Three gripper jaws slide radially in this piece, at 90°, 210° and 330° seen from the front. Depths run back from its front face; sizes in mm.
- Jaws: steel neck 7.94 wide; foot 13 wide from 4.03 to 9.97 deep; outer ends at radius 31 closed, travel 4.45 outward. The neck's corner with the foot is not quite sharp.
- Cam: arms 7.4 wide to radius 16, hub 17, moving between depths 1.9 and 12.2; stem 15.94.
- End plate: 32.4 by 1.5, flush, with M2 x 6 screws on a 24 circle at 30°, 150°, 270°.
- Body's face at 15: recess 30 by 2.2; 3 mm pin standing out 3 at 290° on a 44 circle; M3 bolts reaching 6 in at 10°, 130°, 250° on a 45 circle.
- M4 mounting screws from the front, heads sunk, at 30°, 150°, 270° on 44.
- Per jaw 92 N, 30 ahead; cam thrust 452 N forward in all.
- 60 cycles a minute; 1,000 a year.

Steel feet rubbing 60 times a minute need a hard surface but not a heavy piece, so I turn the guide from 6061 and hard anodise it. All three T-slots are milled in one set-up, which holds their angles and depths to each other.

The slots are 8 mm wide at the neck, and 14 wide by 6 high at the foot. The jaw thus has 0.06 mm of play before anodising where it bears, and half a millimetre each side of the foot, where it need not. The lips over the foot are 4 mm thick. A finger load of 92 N x 37 mm puts about 260 N on the outer ones and the cam adds 150 N, which is light work for them. Their lower edges are chamfered 0.3 mm to clear the jaw's inner corner.

Pockets 12.7 mm deep leave half a millimetre under the cam's arms. The slot mouths flare, so the fitter can enter a jaw easily. A 29.9 mm spigot centres the guide on the body.

The model, in CadQuery:

```python
"""Guide. Origin: the front face."""

import math
import cadquery as cq

JAW_ANGLE = 90  # the first of three, seen from the jaw end
PILOT = 0.1  # play of a spigot, taken off the shaft; anodising takes up 0.05 of it
LEAD = 0.5  # lead-in chamfer
BREAK = 0.3  # small lead-in chamfer
EDGE = 0.2  # broken edge
PITCH = {2: 0.4, 2.5: 0.45, 3: 0.5, 4: 0.7, 5: 0.8, 10: 1}  # M10 is the fine thread
BOLT_CIRCLE = 44
MOUNT_ANGLE, MOUNT_HOLE, MOUNT_CBORE, MOUNT_CBORE_DEPTH = 30, 4.5, 8, 7  # for ISO 4762 M4 from the front
TIE_ANGLE = 10
TIE_BOLT = 3
TIE_THREAD_DEPTH = 7.5
TIE_CIRCLE = 45
PIN_D = 3
PIN_ANGLE = 290
PIN_PILOT = 2.8
PIN_FREE = 3.03
PIN_HOLE_DEPTH = 4
TAP_RUNOUT = 3  # pitches of core hole under a blind thread
GUIDE_D, GUIDE_L = 62, 15
BEVEL_W, BEVEL_H = 3, 1.2
GUIDE_BORE = 20
SPIGOT_D = 30
SPIGOT_L = 2
SLOT_W, TEE_W, TEE_TOP, TEE_FLOOR, SLOT_FLOOR = 8, 14, 4, 10, 10.4  # depths from the front face
POCKET_R, POCKET_FLOOR = 15, 12.7  # room for the cam's arms
RECESS_D = 33
PLATE_T = 1.5
SCREW_CIRCLE = 24
SCREW_D = 2
SCREW_THREAD_DEPTH = 5.5


def polar(r, angle):
    return r * math.cos(math.radians(angle)), r * math.sin(math.radians(angle))


def three(circle, first):
    """Three evenly spaced places on a circle."""
    return [polar(circle / 2, first + k * 120) for k in range(3)]


def core_depth(d, depth):
    """How deep the core hole of a blind thread goes at its full diameter."""
    return depth + TAP_RUNOUT * PITCH[d]


def point(d):
    """Length of a 140 degree drill point."""
    return d / 2 * math.tan(math.radians(20))


def turned(*outline):
    """A turned piece from the corners of its half section, as (diameter, z)."""
    return (
        cq.Workplane("XZ")
        .polyline([(d / 2, z) for d, z in outline])
        .close()
        .revolve(360, (0, 0, 0), (0, 1, 0))
    )


def blind(mouth, d, depth, core, core_end):
    """A blind hole, down from the origin, on its core hole, with a 90 degree countersink."""
    return turned(
        (0, 0), (mouth, 0), (d, (d - mouth) / 2), (d, -depth),
        (core, -depth), (core, -core_end), (0, -core_end - point(core)))


def tapped(d, depth):
    """A blind thread, down from the origin, on its core hole."""
    return blind(d + 2 * EDGE, d, depth, d - PITCH[d], core_depth(d, depth))


def pin_hole(d, depth):
    """A reamed blind hole, down from the origin, on its pilot hole."""
    return blind(PIN_D + 2 * BREAK, d, depth, PIN_PILOT, depth + LEAD)


def slot_flank():
    """One flank of a jaw's slot, from the axis out through the lead-in at its mouth."""
    mouth = math.sqrt(GUIDE_D**2 - SLOT_W**2) / 2
    return [(0, SLOT_W / 2), (mouth - LEAD, SLOT_W / 2), (mouth + 2 * LEAD, SLOT_W / 2 + 3 * LEAD)]


spigot, end = SPIGOT_D - PILOT, GUIDE_L + SPIGOT_L
guide = turned(
    (GUIDE_BORE + 2 * LEAD, -PLATE_T), (RECESS_D, -PLATE_T), (RECESS_D, 0), (GUIDE_D - 2 * BEVEL_W, 0), (GUIDE_D, -BEVEL_H),
    (GUIDE_D, LEAD - GUIDE_L), (GUIDE_D - 2 * LEAD, -GUIDE_L), (spigot, -GUIDE_L), (spigot, BREAK - end), (spigot - 2 * BREAK, -end),
    (GUIDE_BORE, -end), (GUIDE_BORE, -PLATE_T - LEAD))

# T-slots
tee_side = [
    (SLOT_W / 2, 0),
    (SLOT_W / 2, BREAK - TEE_TOP),  # the lips clear the corner that grinding leaves on the jaw
    (SLOT_W / 2 + BREAK, -TEE_TOP),
    (TEE_W / 2, -TEE_TOP),
    (TEE_W / 2, -TEE_FLOOR),
    (SLOT_W / 2, -TEE_FLOOR),
    (SLOT_W / 2, -SLOT_FLOOR),
]
tee_slot = (
    cq.Workplane("YZ")
    .polyline(tee_side + [(-y, z) for y, z in reversed(tee_side)])
    .close()
    .extrude(GUIDE_D)
)
# lead-ins at the slots' mouths
lead_in = (
    cq.Workplane("XY")
    .polyline([(x, -y) for x, y in slot_flank()] + slot_flank()[::-1])
    .close()
    .extrude(-SLOT_FLOOR)
)
# pockets for the cam's arms
pocket = (
    cq.Workplane("XY")
    .center(POCKET_R / 2, 0)
    .slot2D(POCKET_R + SLOT_W, SLOT_W)
    .extrude(-POCKET_FLOOR)
)
for tool in (tee_slot, lead_in, pocket):
    for k in range(3):
        guide = guide.cut(tool.rotate((0, 0, 0), (0, 0, 1), JAW_ANGLE + k * 120))

mount_hole = turned(
    (0, 0), (MOUNT_CBORE + 2 * EDGE, 0), (MOUNT_CBORE, -EDGE), (MOUNT_CBORE, -MOUNT_CBORE_DEPTH),
    (MOUNT_HOLE, -MOUNT_CBORE_DEPTH), (MOUNT_HOLE, -end), (0, -end))
for x, y in three(BOLT_CIRCLE, MOUNT_ANGLE):
    guide = guide.cut(mount_hole.translate((x, y, 0)))

screw_hole = tapped(SCREW_D, SCREW_THREAD_DEPTH)
for x, y in three(SCREW_CIRCLE, MOUNT_ANGLE):
    guide = guide.cut(screw_hole.translate((x, y, -PLATE_T)))

tie_hole = tapped(TIE_BOLT, TIE_THREAD_DEPTH).rotate((0, 0, 0), (1, 0, 0), 180)
for x, y in three(TIE_CIRCLE, TIE_ANGLE):
    guide = guide.cut(tie_hole.translate((x, y, -GUIDE_L)))

guide = guide.cut(
    pin_hole(PIN_FREE, PIN_HOLE_DEPTH)
    .rotate((0, 0, 0), (1, 0, 0), 180)
    .translate((*polar(BOLT_CIRCLE / 2, PIN_ANGLE), -GUIDE_L))
)

result = guide
```
